Water and lining dust must be kept out of the open end of a brake cylinder while its piston moves. Datum: the inner side of the cylinder's boot groove, z outward.

- Cylinder: groove 27.5 mm across, z 0 to 3; collar 30.5 mm, ending at z 7.5; bore 20.6 mm.
- Piston as packed: neck 10 mm across, z 7 to 9; then a 12 mm stem to z 17, where a 15 mm steel head is pressed on after the boot is fitted.
- From there the piston moves 7 mm in and 1 mm out.
- A spring pushes the piston out with 4 to 9 N. The boot must not overcome it in use, yet must help to hold the piston in during transport.
- No fluid pressure; brake-fluid splashes, salt, -40 to 120 °C.
- Room: 21 mm from the axis, where the backplate lies.
- Quantity: 200,000 a year.

The boot has to follow 8 mm of travel with only a few newtons, so its nose turns back in along the stem and the fold rolls. The inner tube of the fold is 13 mm inside, clear of the 12 mm stem, and 16 mm outside, so it can follow the piston into the 20.6 mm bore. The fold rolls freely only for about the first 2 mm inward. Then the 15 mm head, too wide for the tube, meets the nose and pushes it ahead, down to z 10 at the end of travel. Samples must show that the nose is neither pinched nor chafed there; otherwise the tube must grow to 16 mm inside and 19 mm outside, which still clears the bore, and the waist from 23 to 26 mm.

EPDM withstands splashed brake fluid and the cold. A soft grade, about 50 Shore A, with a 1.5 mm free wall balances easy rolling against holding the piston in its box. The forces at both ends of travel must be measured on samples.

The large bead is 26.1 mm inside and stretches 5% into the cylinder's groove; the small one is 9.4 mm and stretches 6% onto the neck. The sleeve hugs the collar as a second barrier. There is no vent to let water in, so the wall gives as the trapped air changes volume.

It is injection moulded, parted at the 35 mm rim, and the large bead is stripped off the core.

The model, in OpenSCAD:

```openscad
// Boot.

$fn = 96;

BLOCK_L = 44;
COLLAR_D = 30.5;
COLLAR_L = 2;
GROOVE_D = 27.5;  // takes the boot's bead
GROOVE_W = 3;
NECK_D = 10;  // groove for the boot's small bead, where the land ends
NECK_Z = 24;
NECK_L = 2;
STEM_D = 12;
TRAVEL_IN = 7;
BOOT_D = 35;
RIM_L = 1.5;
SLEEVE_D = 32.5;
SLEEVE_L = 8.5;
WAIST_D = 23;
WAIST_Z = 14;
NOSE_TAPER = 0.3;
BOOT_L = 16.5;
RIM_R = 0.8;
FOLD_R = 2.2;
BOOT_WALL = 1.5;  // 50 Shore A; the sleeve hugs the collar. Unvented against water: the wall gives as the air inside changes
WELL_D = STEM_D + 1;  // the nose turns back in along the stem, and this fold rolls with the stroke
RIM_GRIP = 0.7;  // a side: the large bead and the small one are stretched 5% or more
GRIP = 0.3;
BOOT_X = BLOCK_L / 2 + COLLAR_L;
BEAD_Z = TRAVEL_IN + NECK_Z - BOOT_X;

function unit(v) = v / norm(v);

// The points that round corner q, between its neighbours p and s, to radius r.
function fillet(p, q, s, r) =
    r == 0 ? [q] :
    let (
        u = unit(p - q),
        v = unit(s - q),
        half_angle = acos(u * v) / 2,
        out = -unit(u + v),
        along = unit(v - u),
        centre = q - out * r / sin(half_angle),
        sweep = 180 - 2 * half_angle,
        steps = ceil($fn * sweep / 360)
    )
    [for (i = [0:steps])
        let (a = sweep * (i / steps - 0.5))
        centre + r * (out * cos(a) + along * sin(a))];

// A polygon from a list of [corner, fillet radius].
module rounded_polygon(corners) {
    n = len(corners);
    polygon([for (i = [0:n - 1])
        each fillet(corners[(i + n - 1) % n][0], corners[i][0], corners[(i + 1) % n][0], corners[i][1])]);
}

// The corners (r, z) of the boot's free wall, so deep under its outer face: crease, waist, nose and the lip of the well.
function boot_wall(depth) = [
    [SLEEVE_D / 2 - depth, SLEEVE_L - depth / 3],
    [WAIST_D / 2 - depth, WAIST_Z - depth / 2],
    [WAIST_D / 2 - NOSE_TAPER - depth, BOOT_L - depth],
    [WELL_D / 2 + depth, BOOT_L - depth]
];

outside = boot_wall(0);
inside = boot_wall(BOOT_WALL);
rim = [BOOT_D / 2, 0];
root = [WELL_D / 2, BEAD_Z + NECK_L];
bead = [
    [NECK_D / 2 - GRIP, BEAD_Z + NECK_L],
    [NECK_D / 2 - GRIP, BEAD_Z],
    [WELL_D / 2 + BOOT_WALL, BEAD_Z]
];

module half() {
    rounded_polygon([
        [[GROOVE_D / 2 - RIM_GRIP, 0], 0],
        [rim, RIM_R],
        [[BOOT_D / 2, RIM_L], 0],
        [outside[0], 0],
        [outside[1], RIM_R],
        [outside[2], FOLD_R],
        [outside[3], FOLD_R],
        [root, (WELL_D - STEM_D) / 2],
        [bead[0], 0],
        [bead[1], RIM_R],
        [bead[2], 0],
        for (i = [3:-1:0]) [inside[i], FOLD_R - BOOT_WALL],
        [[COLLAR_D / 2, GROOVE_W], 0],
        [[GROOVE_D / 2 - RIM_GRIP, GROOVE_W], 0]
    ]);
}

module boot() {
    rotate_extrude() half();
}

boot();
```
